The foot of our drinks robot must carry the arm and let it come back from repair to the same place, within 0.5 mm at 766 mm reach.

Datum: the mounting face and the vertical axis; angles from the first dowel.

- Below: a steel plate with an 84 mm cable hole. On a 138 mm circle it has four M8 threads at 45°, 135°, 225° and 315°, and two 6 mm dowels at 0° and 180°, standing 8 mm proud.
- Above: a drive flange, 95 mm across, seats at 73 mm. Its twelve M3 screws lie on an 84 mm circle, the first at 10°. A 78 mm body hangs from it down to 15.5 mm.
- A collar of 112 mm turns from 75 mm upward.
- A stop bar is held at 315° by two M4 screws, 45 and 66 mm up, which enter 7 mm.

Loads: 110 N m tipping, 54 N m turning. Splashed daily. 120 a year.

Everything is round about one axis, so I turn the base from 6061-T6 in two chuckings and paint its outside. The end faces, the bore and all holes are masked, as paint would spoil their fits. The barrel is 112 mm across, flush with the collar above. At the top it closes to a 78.04 mm bore, 16 mm deep, which centres the drive.

The 8 mm wall gives the lower stop screw its 7 mm of thread. For strength it is ample: 110 N m / 63 cm³ = 1.7 MPa.

The foot is 160 mm across and 12 thick, with four 9 mm holes for the M8 screws. One dowel fits a 6.03 mm reamed hole. The other fits a radial slot, 6.03 mm wide and 1 mm longer, so an error in the dowels' spacing cannot jam it. From one end of the play to the other, the cup moves 0.03 + 0.06 / 138 x 766 = 0.36 mm, inside the limit. Hole and slot are made on the mill.

With the slot alone, the base could be neither bolted down nor joined to the drive and the stop bar. So the program also cuts the 6.03 mm hole at 0°, the four 9 mm holes, twelve M3 threads 6 mm deep in the top face, and two M4 threads at 315°, one right through the wall at 45 mm and one 8.4 mm deep at 66 mm, where the wall is 17 mm thick.

The part in build123d (millimetres):

```python
"""Arm base."""

import math
from collections import defaultdict
from types import SimpleNamespace as Sizes
from build123d import *

ARM_X, ARM_Y, ARM_Z = 1125, 740, 390
SHOULDER_HIGH = 280
UPPER_ARM = 280
ELBOW_OUT = 80
ELBOW_UP = 40
FOREARM = 200
WRIST = 86
HEADING, LEAN, DROOP = 175, 3, 8
BASE_D, BASE_WALL, BASE_FOOT_D, BASE_FOOT_T, BASE_BOLTS, J1_SEAT = 112, 8, 160, 12, 138, 78
DOWEL_FIT, DOWEL_PLAY = 6.03, 1  # one dowel places the base; the other, in a slot that is this much longer than wide, only clocks it
ELBOW_TUBE = 76
CAN_FLANGE = 5
FLANGE_T = 14
GEAR_25 = Sizes(od=115, ft=9, pcd=102, n=12, m=4, body=90, deep=27.5, out=21, long=55.5, bore=29, shaft=35, out_d=76, out_pcd=57, out_n=12, out_m=4, in_d=42, in_pcd=35.5, in_m=3)
GEAR_20 = Sizes(od=95, ft=8, pcd=84, n=12, m=3, body=74, deep=25.5, out=19, long=51.5, bore=21, shaft=26, out_d=62, out_pcd=46, out_n=8, out_m=4, in_d=34, in_pcd=27.5, in_m=3)
GEAR_14 = Sizes(od=74, ft=7, pcd=64, n=8, m=3, body=54, deep=26, out=19, long=52.5, bore=14, shaft=18, out_d=45, out_pcd=34, out_n=8, out_m=3, in_d=27, in_pcd=20.5, in_m=3)
GEAR_14_SHORT = Sizes(od=74, ft=6, pcd=64, n=8, m=3, body=54, deep=7, out=15, long=29, bore=14, shaft=18, out_d=45, out_pcd=34, out_n=8, out_m=3, in_d=27, in_pcd=20.5, in_m=3)
GEAR_11_SHORT = Sizes(od=62, ft=5, pcd=53, n=6, m=3, body=42, deep=7, out=14, long=28, bore=5, shaft=9, out_d=34, out_pcd=24, out_n=4, out_m=4, in_d=17, in_pcd=11.5, in_m=2.5)
MOTOR_60 = Sizes(od=60, stack=16, ends=4.5, gap_d=43, gap=0.6, bore=33, rim=1.8, slots=18)
MOTOR_50 = Sizes(od=50, stack=22, ends=4, gap_d=35, gap=0.6, bore=26, rim=1.6, slots=18)
MOTOR_50_SHORT = Sizes(od=50, stack=8, ends=4, gap_d=35, gap=0.6, bore=26, rim=1.6, slots=18)
MOTOR_40 = Sizes(od=40, stack=8, ends=3.6, gap_d=25.5, gap=0.4, bore=17, rim=1.5, slots=12)
J1 = Sizes(name="J1", gear=GEAR_20, motor=MOTOR_60, ratio=100, hub=36, collar=BASE_D, spigot=96, skirt=22, radial=(6, 5, 20))
J4 = Sizes(name="J4", gear=GEAR_14, motor=MOTOR_50_SHORT, ratio=80, hub=31, collar=ELBOW_TUBE, spigot=64, skirt=11.5, radial=(4, 4, 14))
J6 = Sizes(name="J6", gear=GEAR_11_SHORT, motor=MOTOR_40, ratio=80, hub=26)
LARGE = Sizes(name="Large", motor=MOTOR_50, od=62, flange=78, pcd=70, nose=24, back=-20, shield=8, shield_pcd=56, front=(10, 26, 8), rear=(8, 22, 7), tail=6, brake=(40, 25, 34, 3), tip=49)
SMALL = Sizes(name="Small", motor=MOTOR_40, od=52, flange=68, pcd=60, nose=7, back=-21, shield=7, shield_pcd=46, front=(6, 19, 6), rear=(5, 16, 5), tail=5, brake=(30, 20, 24, 2.5), tip=23)
J2 = Sizes(name="J2", gear=GEAR_25, drive=LARGE, out=32, rim=58, cheek=(64, 46), toward=-90, pitch=5, teeth=(40, 20), centres=111.4, belt=9, support=(60, 78, 10), screws=(52, 85), cover="Shoulder cover", edge=12)
J3 = Sizes(name="J3", gear=GEAR_20, drive=LARGE, out=38, rim=63, cheek=(54, 50), toward=-113, pitch=5, teeth=(40, 24), centres=157, belt=9, support=(50, 65, 7), screws=(58, 122), cover="Upper arm cover", edge=12)
J5 = Sizes(name="J5", gear=GEAR_14_SHORT, drive=SMALL, out=32, rim=52, cheek=(43, 43), toward=180, pitch=3, teeth=(40, 32), centres=115.4, belt=6, support=(35, 47, 7), screws=(30, 92), cover="Forearm cover", edge=8)
FORK_GAP = 3
COVER_WALL = 2.5
for gear in (GEAR_25, GEAR_20, GEAR_14, GEAR_14_SHORT, GEAR_11_SHORT):
    gear.end = gear.out + 1 - gear.long  # the input's end face
for roll in (J1, J4, J6):
    roll.stack = roll.gear.end - 5 - roll.motor.stack  # where the stator seats
    roll.can_end = roll.stack - roll.motor.ends - 5.5
    roll.can_d, roll.leads = roll.gear.body + 4, roll.motor.od / 2 - 5
for drive in (LARGE, SMALL):
    drive.bearing = drive.nose - 2 - drive.front[2]
    drive.stack = drive.bearing - 1.5 - drive.motor.ends - drive.motor.stack
    drive.brake_at, drive.rear_at = drive.back - drive.shield, drive.back + 2 - drive.rear[2]
    drive.encoder_at, drive.leads = drive.brake_at - drive.brake[1], drive.motor.od / 2 - 2.5
for fork in (J2, J3, J5):
    fork.inner, fork.seat = fork.out + FORK_GAP, fork.out + fork.gear.out - fork.gear.ft
    fork.belt_at = fork.out + fork.gear.long
    fork.top = fork.belt_at + 9 + COVER_WALL
    fork.motor_at = (fork.centres * math.cos(math.radians(fork.toward)), fork.centres * math.sin(math.radians(fork.toward)))
PITCH = {2.5: 0.45, 3: 0.5, 4: 0.7, 5: 0.8, 6: 1, 8: 1.25, 12: 1.75}
HOLES = defaultdict(list)
BASE_AT = Pos(ARM_X, ARM_Y, ARM_Z)
J1.at = BASE_AT * Rot(0, 0, HEADING) * Pos(0, 0, J1_SEAT)
J2.at = BASE_AT * Rot(0, 0, HEADING) * Pos(0, 0, SHOULDER_HIGH) * Rot(90, 0, 0)
J3.at = J2.at * Rot(0, 0, LEAN) * Pos(0, UPPER_ARM, 0)
ELBOW_AT = J3.at * Rot(0, 0, -LEAN - DROOP)
J4.at = ELBOW_AT * Pos(ELBOW_OUT - J4.gear.out, ELBOW_UP, 0) * Rot(0, 90, 0)
J5.at = ELBOW_AT * Pos(ELBOW_OUT + FOREARM, ELBOW_UP, 0)
WRIST_AT = J5.at * Rot(0, 0, DROOP)
J6.at = WRIST_AT * Pos(WRIST - FLANGE_T - J6.gear.out, 0, 0) * Rot(0, 90, 0)
CUT = Mode.SUBTRACT
ON_END = (Align.CENTER, Align.CENTER, Align.MIN)


def turned(profile, edge=0.4):
    """Revolves radii and heights about z, and breaks the outside corners."""
    corners = list(zip(profile[-1:] + profile[:-1], profile, profile[1:] + profile[:1]))
    sense = sum(b[0] * c[1] - c[0] * b[1] for _, b, c in corners)
    with BuildSketch(Plane.XZ) as section:
        Polygon(*profile, align=None)
        for a, b, c in corners:
            before, after = math.dist(a, b), math.dist(b, c)
            turn = ((b[0] - a[0]) * (c[1] - b[1]) - (b[1] - a[1]) * (c[0] - b[0])) / before / after
            if edge and b[0] and turn * math.copysign(1, sense) > 0.99 and min(before, after) > 2.2 * edge:
                chamfer(section.vertices().sort_by_distance((*b, 0))[0], edge)
    revolve(section.sketch, Axis.Z)


def holes(piece, point=False):
    """Cuts the holes that HOLES lists for this piece. With point, blind holes run on at the tap drill's size."""
    kinds = defaultdict(list)
    for h in HOLES[piece]:
        kinds[h.d, h.deep, h.kind].append(Plane(h.at, z_dir=h.way))
    for (d, deep, kind), planes in kinds.items():
        with Locations(*planes):
            if kind == "cone":
                Cone(d / 2, 0, d / 2, align=ON_END, mode=CUT)
            else:
                Cylinder(d / 2, deep + 0.5 * (kind in ("clear", "tap", "ream")), align=ON_END, mode=CUT)
            if kind == "blind" and point:
                Cylinder((d - PITCH[d]) / 2, deep + 2 * PITCH[d], align=ON_END, mode=CUT)


def dowel_slot():
    with BuildSketch() as slot:
        with Locations((-BASE_BOLTS / 2, 0)):
            SlotCenterToCenter(DOWEL_PLAY, DOWEL_FIT)
    return slot.sketch


def polar(r, angle):
    return r * math.cos(math.radians(angle)), r * math.sin(math.radians(angle))


r, top, seat = BASE_D / 2, J1_SEAT - CAN_FLANGE, J1.can_d / 2 + 0.02
STOP_ANGLE = 315
HOLES["Arm base"] = [
    Sizes(at=(BASE_BOLTS / 2, 0, 0), way=(0, 0, 1), d=DOWEL_FIT, deep=BASE_FOOT_T, kind="ream"),  # the dowel that places the base
    *[Sizes(at=(*polar(BASE_BOLTS / 2, a), BASE_FOOT_T), way=(0, 0, -1), d=9, deep=BASE_FOOT_T, kind="clear") for a in (45, 135, 225, 315)],  # M8 screws into the plate
    *[Sizes(at=(*polar(J1.gear.pcd / 2, 10 + 360 * k / J1.gear.n), top), way=(0, 0, -1), d=J1.gear.m, deep=6, kind="blind") for k in range(J1.gear.n)],  # the drive's screws
    *[Sizes(at=(*polar(r, STOP_ANGLE), z), way=(*polar(-1, STOP_ANGLE), 0), d=4, deep=deep, kind=kind) for z, deep, kind in ((45, BASE_WALL, "tap"), (66, 8.4, "blind"))],  # the stop bar's screws
]
with BuildPart() as part:
    turned([(r - BASE_WALL, 0), (BASE_FOOT_D / 2, 0), (BASE_FOOT_D / 2, BASE_FOOT_T), (r + 3, BASE_FOOT_T), (r, BASE_FOOT_T + 3), (r, top), (seat, top), (seat, top - 16), (r - BASE_WALL, top - 22)], 0.8)
    extrude(dowel_slot(), BASE_FOOT_T, mode=CUT)
    holes("Arm base", point=True)

result = part.part
```
